- Two of these clamp a rotor motor on top of an arm tube, and a spray nozzle beneath it.
- Tube: 40 mm outside, only 0.8 mm of wall, drooping outward by 6.7 degrees. The motor must stand level.
- Datum: where the motor's axis crosses the tube's.
- Motor: base 65 mm across, with four M4 threads at 14 mm along the arm and 23.5 across it, each way.
- Nozzle: a level flange, 4 mm thick, held by two M3 screws at 23.5 mm either side.
- Thrust 150 N upward, torque 6 N m.
- The motor must not roll round the tube.
- Rain and spray mist; 480 a year, upper and lower ones together.

One shape does both jobs. The upper piece carries the motor; the same piece, turned over, carries the nozzle.

It is milled from a 6061 block. The bore follows the tube, while the seat is faced at 6.7 degrees on an angle plate and the screw holes stand square to it. That levels the motor without wedges.

At 42 mm long, it keeps 4.1 mm from the nearest M4 hole's centre to the end, where the leaning holes meet the seat. The halves stay 0.6 mm apart, so the screws squeeze the tube and not each other. With a 0.8 mm wall they are drawn to only 1.2 N m.

Friction alone shouldn't keep the motor upright. A recess, 26 mm wide at the seat's low end and 35 at its high end, leaves a 2.5 mm crown over the tube, and a 3.2 rivet through crown and wall locks the roll; its head lies below the seat. Two M3 threads, 8 mm deep, take the nozzle's screws.

CAD program (build123d, mm):

```python
"""Side saddle."""

from math import cos, radians, sin
from build123d import *

PITCH = {2: 0.4, 2.5: 0.45, 3: 0.5, 4: 0.7, 5: 0.8, 6: 1, 8: 1.25, 10: 1.5}
CLEAR = {2: 2.4, 2.5: 2.9, 3: 3.4, 4: 4.5, 5: 5.5, 6: 6.6, 8: 9}
RIVET_HOLE = 3.3
RIVET_GRIP = 3.3
SIGNS = (1, -1)
CORNERS = [(a, b) for a in SIGNS for b in SIGNS]
UP = (0, 0, 1)
DOWN = (0, 0, -1)
FOOT = (Align.CENTER, Align.CENTER, Align.MIN)
CUT = Mode.SUBTRACT
MOTOR_BOLT_X, MOTOR_BOLT_Y = 14, 23.5  # four M4
MOTOR_BOLTS = [(a * MOTOR_BOLT_X, b * MOTOR_BOLT_Y) for a, b in CORNERS]
TUBE_D, TUBE_WALL = 40, 0.8
SADDLE_W, SADDLE_GAP = 56, 0.6  # on the tubes, the M4 screws are drawn to 1.2 N m
SADDLE_BOLTS = [(0, b * MOTOR_BOLT_Y) for b in SIGNS]
SADDLE_CROWN = TUBE_D / 2 - TUBE_WALL + RIVET_GRIP  # a rivet through the crown keeps each motor upright on its tube
DROOP = 6.7
SIDE_SADDLE_L, SIDE_SADDLE_H = 42, 25.5
ROD_SCREWS = SADDLE_BOLTS


def spot(at, way=UP):
    """A place whose z axis points along way."""
    return Plane(at, z_dir=way).location


def boss(points, d, length, way=UP, mode=Mode.ADD):
    with Locations(*(spot(p, way) for p in points)):
        Cylinder(d / 2, length, align=FOOT, mode=mode)


def drill(points, d, depth, way=DOWN):
    boss(points, d, depth, way, CUT)


def tap(points, d, depth, way=DOWN):
    """A blind tapped hole; its core goes three pitches deeper."""
    drill(points, d, depth, way)
    drill(points, d - PITCH[d], depth + 3 * PITCH[d], way)


length = SIDE_SADDLE_L
height = SIDE_SADDLE_H
bolts = MOTOR_BOLTS
hole = CLEAR[4]
lean = -DROOP
notch = SADDLE_CROWN
threads = ROD_SCREWS
notch_r = 8.2
rivet = True

seat = Rot(0, lean, 0)
inward = Vector(-sin(radians(lean)), 0, -cos(radians(lean)))
with BuildPart() as saddle:
    with BuildSketch(Plane.YZ):
        with Locations((0, SADDLE_GAP / 2)):
            Rectangle(SADDLE_W, height + 10, align=(Align.CENTER, Align.MIN))
        Circle(TUBE_D / 2, mode=CUT)
        if notch:
            with Locations((0, notch)):
                RectangleRounded(36, 40, notch_r, align=(Align.CENTER, Align.MIN), mode=CUT)
    extrude(amount=length / 2, both=True)
    split(bisect_by=Plane(seat * Pos(0, 0, height)), keep=Keep.BOTTOM)
    drill([(seat * Pos(x, y, height)).position for x, y in bolts], hole, height + 5, inward)
    if threads:
        tap([(seat * Pos(x, y, height)).position for x, y in threads], 3, 8, inward)
    if rivet:
        drill([(0, 0, notch)], RIVET_HOLE, notch)

result = saddle.part
```
